In a tracked carrier, a 2 mm steel bulkhead with a small heat shield, 9 kg together, parts the hot engine bay from the tanks. It doesn't touch the deck, so two uprights on the deck, 380 mm to either side of the middle, must hold it. Its 6.6 mm screw holes lie 256, 396 and 536 mm above the deck on each upright's centre line, and its screws go in from the engine's side, where no one can hold a nut behind. Allow for 5 g knocks fore and aft, with the common centre of mass 375 mm up. Sixty uprights a year.

Half of 9 kg at 5 g is 220 N, and at 375 mm it bends the foot of each upright with 83 N m. A flat bar of 30 x 10, standing with its broad side to the sheet, weighs 1.3 kg itself, which adds 18 N m at half its height of 560 mm. With 101 N m in all it sees 202 MPa there, below the 235 MPa at which S235 yields. At 5 mm thick it would see about 735 MPa, far beyond S235.

The 10 mm also gives an M6 screw more than one and a half diameters of thread, so the holes are tapped straight through and no nuts are needed. The 30 mm face gives the sheet a flat seat on both sides of each screw. The bar is sawn to 560 mm, which leaves 24 mm above the top hole. Sawing, three tapped holes and a weld at the foot are all the work in it.

The model, in OpenSCAD:

```openscad
// Bulkhead stay.

$fn = 96;

TUB_T = 4;
TUB_FLOOR = 200;
RIB_DEPTH = 50;
DECK_T = 10;
DECK_Z = TUB_FLOOR + TUB_T + RIB_DEPTH + DECK_T;
POST_W = 30;
STAY_T = 10;
STAY_TOP = 824;
STAY_SCREWS = [520, 660, 800];

eps = 0.01;

difference() {
    translate([-POST_W / 2, -STAY_T / 2, 0])
        cube([POST_W, STAY_T, STAY_TOP - DECK_Z]);

    for (z = STAY_SCREWS)
        translate([0, 0, z - DECK_Z])
            rotate([90, 0, 0])
                cylinder(d = 6, h = STAY_T + 2 * eps, center = true);
}
```
